Datum: the motor's mounting face at its shaft; x fore and aft, y up, z outward, mm.

The part holds a geared stepper and its wheel in a toy robot's tray. The motor has a spigot 9 across and 1.5 high, and ears 7 wide with 4.2 holes at (±17.5, 8). Its 28 mm can runs back 19, and its loose five-wire lead comes down beside the can.

The wheel is 30.5 x 8, centred at z 9. Its hub has a 9 mm journal from z 2.5 outward, and its web begins at z 10.4.

The tray's floor is at y −10, its side wall at z 14.6 up to y −1. Above that stands the shell's wall, at z 15.4 and leaning in to 15.1 at y 18. The tray offers two 5.6 mm bosses with tops at y −3, at x ±27.5, z 7.5, for 2.5 mm screws.

A child leaning on the robot pushes the wheel up with 50 N, which must not load the motor's shaft. Wires, the thinnest 1 mm across, must not reach the tyre. The same part fits left and right: 6,000 a year.

To keep 50 N off the shaft, the bracket itself is the wheel's bearing. A sleeve 12.8 mm across, with a 9.2 mm bore, seats the motor's spigot at one end and carries the journal to z 10, just beyond the tyre's middle. Between the lead-ins the mean pressure is 50 / (9 x 6.8) = 0.8 MPa. Bending at the sleeve's root is 50 x 7 / 151 = 2.3 MPa, low for ABS.

A housing with 1.8 mm walls surrounds the tyre to keep wires out. Its rim ends at z 14 beside the tray's wall, which leaves 0.6 mm. To the shell's wall the same rim would leave 1.1 to 1.4 mm, and a 1 mm wire could slip through, so above y −0.5 it runs out to z 14.6, which leaves 0.5 to 0.8 mm. The housing's feet sit over the bosses before and behind the wheel, 1.5 mm from the load's plane, so each screw holds 25 N almost straight.

Hexagonal pockets hold M3 lock nuts behind the motor's ears, and two lugs under the ears set its angle. A keeper finger at each end holds the lead by the can, whichever side the bracket is on.

It is injection moulded, parted at the motor's face so that this stays flat. A slide forms the foot holes.

The model, in CadQuery:

```python
"""Motor bracket."""

from math import cos, radians, tan
import cadquery as cq

BOTTOM = 3  # ground clearance
WALL, DRAFT, RIB_DRAFT = 2, 1, 0.5
FLOOR = BOTTOM + WALL
PLAY, FIT, LASH = 0.1, 0.2, 0.4  # room a side in one hole, between parts that meet at several places, and at the end of a stack
ROOT = 0.5
LEAD_IN = 0.3
RIB_LEAN = tan(radians(RIB_DRAFT))
CLEAR_D = 2.9
BOSS_D = 5.6
SOCKET_D, SOCKET_DEEP, EAR_D = BOSS_D + 2 * FIT, 1, 8.6  # each ear sits over its boss
LOW_BOSS_TOP = 12
SHAFT_OFFSET = 8
MOTOR_EARS = 35
MOTOR_EAR_W = 7
SPIGOT_D = 9
MOTOR_FACE = 20
WHEEL_D = 30
TRACK = 58
AXLE = WHEEL_D / 2
WEB_AT = 1.4
HOUSING_W, HOUSING_TOP, HOUSING_CORNER, HOUSING_WALL, HOUSING_DEEP = 42.6, 16.6, 8, 1.8, 14
RIM_FROM, RIM_DEEP = -0.5, 14.6  # above the tray's lip the housing's rim runs out further, towards the shell's wall
SLEEVE_D, SLEEVE_END = 12.8, TRACK / 2 - MOTOR_FACE + WEB_AT - LASH
PAD_D, PAD_HIGH, NUT_AF, NUT_SEAT, M3_CLEAR = 8.8, 3.6, 5.5, 1.6, 3.4  # ISO 10511 M3
FOOT_X, FOOT_LONG, FOOT_HOLE, FOOT_CORNER = 27.5, 12, 7.5, 3
LUG_X, LUG_W, LUG_HIGH = 16.5, 3, 1.6
KEEPER_X, KEEPER_Y, KEEPER_W, KEEPER_LONG = 17.2, 14.5, 4, 19.5
FOOT_UNDER = LOW_BOSS_TOP - SOCKET_DEEP - AXLE


def ear_hole():
    """The hole of an ear whose underside is y = 0: a socket with a lead-in for the boss, and clearance for the screw."""
    return (
        cq.Workplane("XY")
        .polyline([
            (0, -1), (SOCKET_D / 2 + LEAD_IN, -1), (SOCKET_D / 2 + LEAD_IN, 0), (SOCKET_D / 2, LEAD_IN),
            (SOCKET_D / 2, SOCKET_DEEP), (CLEAR_D / 2, SOCKET_DEEP),
            (CLEAR_D / 2, SOCKET_DEEP + WALL + 0.5), (0, SOCKET_DEEP + WALL + 0.5),
        ])
        .close()
        .revolve(360, (0, 0, 0), (0, 1, 0))
    )


def housing_outline(grow=0, below=0):
    """The room round a wheel, seen along the axle; it reaches down to the tray's floor."""
    top, high = HOUSING_TOP + grow, HOUSING_TOP + grow + AXLE - FLOOR + below
    return (
        cq.Sketch()
        .push([(0, top - high / 2)])
        .rect(HOUSING_W + 2 * grow, high)
        .reset()
        .vertices(">Y")
        .fillet(HOUSING_CORNER + grow)
        .reset()
    )


def cone(low_r, high_r, high, at):
    """An upright cone whose lower end is centred on a point."""
    return cq.Workplane(obj=cq.Solid.makeCone(low_r, high_r, high, cq.Vector(*at)))


# The motor's face lies on z = 0 with its shaft through the origin; y is up. The housing keeps the leads off the tyre.
# It stands on the tray's floor, and is screwed down before and behind the tyre, in line with the wheel's load
foot_t, bore = SOCKET_DEEP + WALL, SPIGOT_D / 2 + PLAY
ears = [(x, SHAFT_OFFSET) for x in (MOTOR_EARS / 2, -MOTOR_EARS / 2)]
bracket = cq.Workplane("XY").placeSketch(housing_outline(HOUSING_WALL)).extrude(RIM_DEEP, taper=RIB_DRAFT)

# The rim stands back beside the tray's wall, which is nearer than the shell's
bracket = bracket.cut(
    cq.Workplane("XY", origin=(0, RIM_FROM - HOUSING_W / 2, HOUSING_DEEP))
    .box(2 * HOUSING_W, HOUSING_W, WALL, centered=(True, True, False))
)

# Feet, which have their thickness at the screw
feet = (
    cq.Workplane("XY", origin=(0, FOOT_UNDER + foot_t / 2, 0))
    .rect(2 * FOOT_X + EAR_D, foot_t + 2 * FOOT_HOLE * RIB_LEAN)
    .extrude(FOOT_LONG, taper=RIB_DRAFT)
    .faces(">Z")
    .edges("|Y")
    .fillet(FOOT_CORNER)
)
# The room widens towards its mouth
room = (
    cq.Workplane("XY", origin=(0, 0, WALL + HOUSING_DEEP))
    .placeSketch(housing_outline(HOUSING_DEEP * RIB_LEAN, below=WALL))
    .extrude(-HOUSING_DEEP, taper=RIB_DRAFT)
    .faces("<Z")
    .edges()
    .fillet(ROOT)
)
bracket = bracket.union(feet).cut(room)
for x in (FOOT_X, -FOOT_X):
    bracket = bracket.cut(ear_hole().translate((x, FOOT_UNDER, FOOT_HOLE)))

# Pads with pockets for the M3 nuts
pads = (
    cq.Workplane("XY", origin=(0, 0, WALL))
    .pushPoints(ears)
    .circle(PAD_D / 2)
    .extrude(PAD_HIGH - WALL, taper=DRAFT)
)
pockets = (
    cq.Workplane("XY", origin=(0, 0, NUT_SEAT))
    .pushPoints(ears)
    .polygon(6, (NUT_AF + PLAY) / cos(radians(30)))
    .extrude(PAD_HIGH)
)
screws = cq.Workplane("XY").pushPoints(ears).circle(M3_CLEAR / 2).extrude(PAD_HIGH)
bracket = bracket.union(pads).cut(pockets).cut(screws)
for x, y in ears:
    bracket = bracket.cut(
        cone(NUT_AF / 2, NUT_AF / 2 + LEAD_IN + PLAY, LEAD_IN + PLAY, (x, y, PAD_HIGH - LEAD_IN - PLAY))
    )

# Lugs under the motor's ears, which clock it
lugs = (
    cq.Workplane("XY")
    .pushPoints([(x, SHAFT_OFFSET - MOTOR_EAR_W / 2 - FIT - WALL / 2) for x in (LUG_X, -LUG_X)])
    .rect(LUG_W, WALL)
    .extrude(-LUG_HIGH, taper=10)
)

# Keepers that hold the motor's lead against its can, one at each end so that the bracket serves both sides
keepers = (
    cq.Workplane("XY")
    .pushPoints([(KEEPER_X, KEEPER_Y), (-KEEPER_X, KEEPER_Y)])
    .rect(WALL, KEEPER_W)
    .extrude(-KEEPER_LONG, taper=RIB_DRAFT)
)
bracket = bracket.union(lugs).union(keepers)

# Wheel bearing: one bore seats the spigot of the 28BYJ-48, and carries the hub's nave to beyond the tyre's middle
tip, mouth = SLEEVE_D / 2 - SLEEVE_END * RIB_LEAN, bore + SLEEVE_END * RIB_LEAN
sleeve = (
    cq.Workplane("XZ")
    .polyline([
        (bore, WALL), (SLEEVE_D / 2 + 2 * ROOT, WALL), (SLEEVE_D / 2, WALL + 2 * ROOT),
        (tip, SLEEVE_END), (bore, SLEEVE_END),
    ])
    .close()
    .revolve(360, (0, 0, 0), (0, 1, 0))
)
mouth_deep = mouth + LEAD_IN - bore
bracket = (
    bracket.union(sleeve)
    .cut(cone(bore, mouth, SLEEVE_END, (0, 0, 0)))
    .cut(cone(bore + LEAD_IN, bore, LEAD_IN, (0, 0, 0)))
    .cut(cone(bore, mouth + LEAD_IN, mouth_deep, (0, 0, SLEEVE_END - mouth_deep)))
)

result = bracket
```
